The leg rest of a treatment chair needs a flat carrier for its calf and heel cushions. Positions in mm: across from the centreline, and down the leg from the pivot axis.

- Two steel ribs, 15 thick, centred at ±118, carry it from beneath and end at 280 down. They are joined to it for good.
- The calf cushion's board is 504 to 540 wide, from 12 to 280 down, with screw positions at ±225, at 65 and 245.
- The heel cushion's board is 464 to 490 wide, from 326 to 420 down, with positions at ±150, at 352 and 392. Both boards are 12 thick; the screws are 4.8 x 16, from below.
- A switching strip is bonded under the last 20 of the heel end and lies against its edge at 420.
- Worst load: 600 N on the heel end with the leg rest level.
- Keep it light, since an actuator lifts it. 200 a year.

Everything here lies in one plane, and the ribs must be welded on. A flat laser-cut plate of S235 is the plain answer, painted after welding.

It is 5 mm thick, which leaves 11 mm of a 16 mm screw in the 12 mm boards. Between calf and heel the plate narrows to a neck 300 mm wide, and this is where it bends most. 600 N acting 128 mm away gives 77 N m; on 300 x 5 mm that is 61 MPa, against a yield of 235 MPa.

The neck is this wide so that it lies in line with the ribs. A 200 mm neck bends at only 92 MPa, but the plate is then too weak just above it. The ribs stand outside such a neck's width, so the load reaches them by twisting the 32 mm strip between the neck and the middle window. About the middle of this strip 600 N gives 86 N m, or 43 N m to each side. Spread evenly over 200 mm, 32 N m of that passes the window's corner, 75 mm from the centreline: about 133 MPa of shear, where S235 yields at 136 MPa. With the 300 mm neck the twist at the corner is 22 N m and 89 MPa. The extra width weighs 0.15 kg.

The calf part is 490 mm wide. Three windows save weight: 180 x 190 mm in the middle and 54 x 150 mm at each side. Between them stay lands 45 mm wide, and the ribs are welded to these. The heel part widens to 470 mm and ends straight at 420 mm, so the strip has an edge to lie against. Eight 5.5 mm holes take the cushion screws.

CAD program (CadQuery, mm):

```python
"""Leg pan: x runs across from the centreline, -y down the leg from the pivot axis, and the cushions lie on z = 0."""

import cadquery as cq

SIDES = (-1, 1)
CLEAR = {3: 3.4, 4: 4.5, 5: 5.5, 6: 6.6, 8: 9, 10: 11, 12: 13.5}


def both_sides(half):
    """The corners of a symmetric outline from those of its +x half."""
    return [*half, *[(-c[0], *c[1:]) for c in reversed(half) if c[0]]]


LEG_PAN = 5
CALF_FIXINGS = [(s * 225, y) for s in SIDES for y in (-65, -245)]
HEEL_FIXINGS = [(s * 150, y) for s in SIDES for y in (-352, -392)]
HEEL_HALF, HEEL_END = 235, -420  # of the leg pan
NECK_HALF = 150  # between calf and heel, in line with the ribs

corners = both_sides([
    (245, -30, 15),
    (245, -292, 15),
    (NECK_HALF, -292, 6),
    (NECK_HALF, -330, 6),
    (175, -330, 12),
    (HEEL_HALF, -396, 10),
    (HEEL_HALF, HEEL_END, 6),
])

pan = cq.Workplane("XY").polyline([(x, y) for x, y, _ in corners]).close().extrude(-LEG_PAN)
for x, y, radius in corners:
    pan = pan.edges(cq.selectors.NearestToPointSelector((x, y, -LEG_PAN / 2))).fillet(radius)

window = cq.Workplane("XY", origin=(0, -165, 0)).rect(180, 190).extrude(-LEG_PAN).edges("|Z").fillet(20)
side_windows = (
    cq.Workplane("XY", origin=(0, -165, 0))
    .rarray(324, 1, 2, 1)
    .rect(54, 150)
    .extrude(-LEG_PAN)
    .edges("|Z")
    .fillet(15)
)

result = (
    pan.cut(window)
    .cut(side_windows)
    .faces(">Z")
    .workplane(origin=(0, 0, 0))
    .pushPoints(CALF_FIXINGS + HEEL_FIXINGS)
    .hole(CLEAR[5])
)
```
